A conduit with power, signal and water lines climbs along the outside of a robot's lower arm. About three quarters of the way up it needs a fixed point behind the arm's back edge, which is what this bracket provides.

Put the origin at the lower of two M12 threads in the arm's side, x forward and y up the arm. The other thread is at (−92, 51). Both bosses are milled to one plane. The conduit's clamp has two M8 threads, at (−211, 108) and (−139, 108), and a foot about 104 × 48 parallel to that plane. The conduit's centre lies 68 out from the foot.

The clamp holds about 5 kg of filled conduit. With the arm's jerks at 3 g, count on 160 N in any direction. Workshop air, some damp. 400 a year.

All four holes lie in parallel planes, so a flat plate does the job: laser-cut S235 without a bend, painted against damp.

The outline steps from the two M12 holes up and back to a pad of about 108 × 44 under the clamp. Between them it narrows to a neck about 29 mm wide, and there the load counts most. A 160 N jerk along the arm acts 72 off the middle of the plate's thickness and bends the neck with 11.5 N m. At 8 mm thick its section modulus is 309 mm³, which makes 37 MPa. The same jerk acts 70 behind the neck, and bends it in the plate's own plane with 11.2 N m; on 1120 mm³ that adds 10 MPa. Together they make 47 MPa at the neck's edge; jerks in other directions give about as much. That is low for this steel, and leaves room for fatigue and for someone pulling at the conduit.

Corners are rounded, which the laser does at no extra cost; in the step's inner corners this also eases the stress. The holes are Ø13.5 and Ø9, wide enough to take up the casting's and clamp's tolerances.

CAD program (CadQuery, mm):

```python
"""Arm bracket. The origin lies on the axis of the arm's lower pivot, in the plane of the bosses; the lower M12 hole, the brief's datum, is at (15, 668)."""

import cadquery as cq

CLEAR = {3: 3.4, 4: 4.5, 5: 5.5, 6: 6.6, 8: 9, 10: 11, 12: 13.5, 16: 17.5, 20: 24}

ARM_BRACKET_SCREWS = [(-77, 719), (15, 668)]
BRACKET_THICK = 8
ARM_CLAMP_AT = (-160, 776)

u, v = ARM_CLAMP_AT
# the third number rounds that corner
arm = [
    (u - 54, v + 22, 5),
    (u - 54, v - 22, 5),
    (-108, v - 22, 4),
    (-94, 700, 5),
    (-14, 698, 8),
    (-2, 648, 8),
    (43, 648, 8),
    (43, 742, 5),
    (-76, 742, 4),
    (-80, v + 22, 5),
]

plate = cq.Workplane("XY").polyline([p[:2] for p in arm]).close().extrude(BRACKET_THICK)
for x, y, radius in arm:
    corner = cq.selectors.NearestToPointSelector((x, y, BRACKET_THICK / 2))
    plate = plate.edges(corner).fillet(radius)

result = (
    plate.faces(">Z")
    .workplane(origin=(0, 0, BRACKET_THICK))
    .pushPoints(ARM_BRACKET_SCREWS)
    .hole(CLEAR[12])
    .pushPoints([(u - 36, v), (u + 36, v)])
    .hole(CLEAR[8])
)
```
